- Carries and turns the two wheels at the ends of a small printing machine's base. All positions are from the axle's middle, alike on both sides.
- Bearings: bore 20 mm, 14 wide, outer faces at 210; a push fit on the axle, locked with retaining compound, which also holds the axle lengthwise.
- Wheel hubs: a 20.04 mm bore from 210.5 to 238, then a flat-sided window 14 mm across to 246. A 2 mm washer bears on the hub there.
- Belt pulleys: bore 20, 28 long, centred at 158, with slots for 6 mm parallel keys.
- Load: up to 294 N on each wheel, acting at 239; torque 3 N m, starting and reversing at every printed strip.
- Hubs must stay tight without pressing on the bearings.
- Dry indoor use, with knocks in transport.
- 400 a year.

Bearings, pulleys and hubs all want one 20 mm diameter, so I start from hardened, ground shaft and leave that surface alone. The wheel load bends it with 294 x 36 = 10.6 N m, only about 24 MPa on the 16.5 mm left under a keyway.

Each end has two milled flats, 13.88 mm across and 7 mm long, which turn the wheel in its 14 mm window. Their shoulders lie at 238, so an M6 screw in the tapped end clamps the hub against them and not against the bearing. The axle stops at 245, 1 mm short of the washer, so the washer always bears on the hub.

Two keyways, 6 wide, 25 long and 3.5 deep, lie on one side at 158, so they can be milled in line. They end well inside the bearings. The ends are chamfered 0.5 mm to start bearings and hubs.

CAD program (build123d, mm):

```python
"""Axle. Ground 20 h6 shaft along z, with two flats for each wheel and two keyways"""

from build123d import *

X, Y, Z = Vector(1, 0, 0), Vector(0, 1, 0), Vector(0, 0, 1)
SIDES = (-1, 1)
PITCH = {3: 0.5, 4: 0.7, 5: 0.8, 6: 1, 8: 1.25, 12: 1}  # M12 is a fine thread
LEAD_IN = 0.5
PULLEY_HUB, PULLEY_FLANGE, PULLEY_FACE = 8, 1.5, 17
PULLEY_L = PULLEY_HUB + 2 * PULLEY_FLANGE + PULLEY_FACE
PULLEY_MID = PULLEY_HUB + PULLEY_FLANGE + PULLEY_FACE / 2
WHEEL_OUT = 258
AXLE_D = 20
KEY_W = 6
KEY_L = 25
KEY_SEAT = 3.5
FLATS = 14
FLATS_L = 7
FLATS_PLAY = 0.12
HUB_WELL = 12
WELL_FLOOR = WHEEL_OUT - HUB_WELL
AXLE_END = WELL_FLOOR - 1  # short of the washer, so that this bears on the hub
AXLE_SHOULDER = AXLE_END - FLATS_L  # the end screw clamps the hub against the flats' shoulders
AXLE_BELT_X = 162
PULLEY_KEY_X = AXLE_BELT_X - PULLEY_MID + PULLEY_L / 2


def on(point, way, across=None):
    """A place at point whose z axis is way."""
    way = Vector(way)
    return Location(Plane(Vector(point), x_dir=across or (Y if abs(way.X) > 0.9 else X), z_dir=way))


def about(middle, size):
    return middle - size / 2, middle + size / 2


def corners(a, b):
    return [(i * a, j * b) for i in SIDES for j in SIDES]


def block(x, y, z, mode=Mode.ADD):
    """A box between two values on each axis."""
    with Locations((sum(x) / 2, sum(y) / 2, sum(z) / 2)):
        Box(abs(x[1] - x[0]), abs(y[1] - y[0]), abs(z[1] - z[0]), mode=mode)


def holes(points, way, d, depth):
    """Holes into a face that looks along way."""
    with Locations(*[on(p, way) for p in points]):
        Cylinder(d / 2, depth, align=(Align.CENTER, Align.CENTER, Align.MAX), mode=Mode.SUBTRACT)


def tapped(points, way, size, depth):
    """Blind threads; the tap drill goes two pitches deeper."""
    holes(points, way, size, depth)
    holes(points, way, round(size - PITCH[size] + 0.01, 1), depth + 2 * PITCH[size])


def slots(points, way, along, length, width, depth):
    """Round-ended slots into a face that looks along way."""
    with BuildSketch(*[Plane(on(p, way, along)) for p in points]) as outline:
        SlotOverall(length, width)
    extrude(outline.sketch, amount=depth, dir=-Vector(way), mode=Mode.SUBTRACT)


def turned(points):
    """A body of revolution about z through (radius, z) points."""
    with BuildSketch(Plane.XZ) as half:
        Polygon(*points, align=None)
    revolve(half.sketch, Axis.Z)


def axle_end_outline():
    return [(AXLE_D / 2 - LEAD_IN, AXLE_END), (AXLE_D / 2, AXLE_END - LEAD_IN)]


end = [(0, AXLE_END), *axle_end_outline()]
with BuildPart() as axle:
    turned(end + [(r, -z) for r, z in end[::-1]])
    slots([(AXLE_D / 2, 0, s * PULLEY_KEY_X) for s in SIDES], X, Z, KEY_L, KEY_W, KEY_SEAT)
    for side, s in corners(1, 1):
        block((side * (FLATS - FLATS_PLAY) / 2, side * AXLE_D), about(0, AXLE_D), (s * AXLE_SHOULDER, s * AXLE_END), Mode.SUBTRACT)
    for s in SIDES:
        tapped([(0, 0, s * AXLE_END)], Z * s, 6, 15)

result = axle.part
```
